- Guides steel wire through the feeder of a welding head. Three rolls straighten the wire; a fourth presses it against the driven roll.
- Wire: 4 mm, annealed, at 0.5 m/s, with coil dust on it.
- Each roll turns on a fixed bronze sleeve, 9.8 mm across, between two faces 10.4 mm apart.
- The sleeve's axis is 12 mm from the wire's centre line, and the roll must keep the wire central between the faces.
- The pressing roll bears about 230 N.
- 1,200 a year, all alike.

Wear decides the material, as the wire rubs and carries grit. The roll is turned from 42CrMo4 and hardened to about 50 HRC. The softer bronze sleeve is then the part that wears and gets replaced.

It is 22 mm across and 10 mm wide. A groove of 2 mm radius, the wire's own, is cut 1 mm deep in the middle. The wire then runs exactly 12 mm from the axis and cannot wander sideways, while three quarters of its thickness still stands out toward the opposite roll.

The bore is 10 mm, which gives 0.2 mm of play on the sleeve, and the width leaves 0.2 mm at each face. Such loose fits tolerate dust. At 230 N the sleeve sees 230 / (9.8 × 10) = 2.3 MPa, and the roll turns at less than 500 rpm, slow enough for a plain bearing. Both outer edges are chamfered by 0.8 mm.

CAD program (CadQuery, mm):

```python
"""Guide roll."""

import cadquery as cq

LEAD = 0.8
ROLLER_GROOVE = 1
WIRE_D = 4
ROLL_D = 22
ROLL_W = 10
ROLL_BORE = 10
ROLL_REACH = (ROLL_D + WIRE_D) / 2 - ROLLER_GROOVE

GUIDE_ROLL = (
    (ROLL_BORE / 2, 0),
    (ROLL_D / 2 - LEAD, 0),
    (ROLL_D / 2, LEAD),
    (ROLL_D / 2, ROLL_W - LEAD),
    (ROLL_D / 2 - LEAD, ROLL_W),
    (ROLL_BORE / 2, ROLL_W),
)

groove = (
    cq.Workplane("XZ")
    .moveTo(ROLL_REACH, ROLL_W / 2)
    .circle(WIRE_D / 2)
    .revolve(360, (0, 0, 0), (0, 1, 0))
)

roll = (
    cq.Workplane("XZ")
    .polyline(GUIDE_ROLL)
    .close()
    .revolve(360, (0, 0, 0), (0, 1, 0))
    .cut(groove)
)

result = roll
```
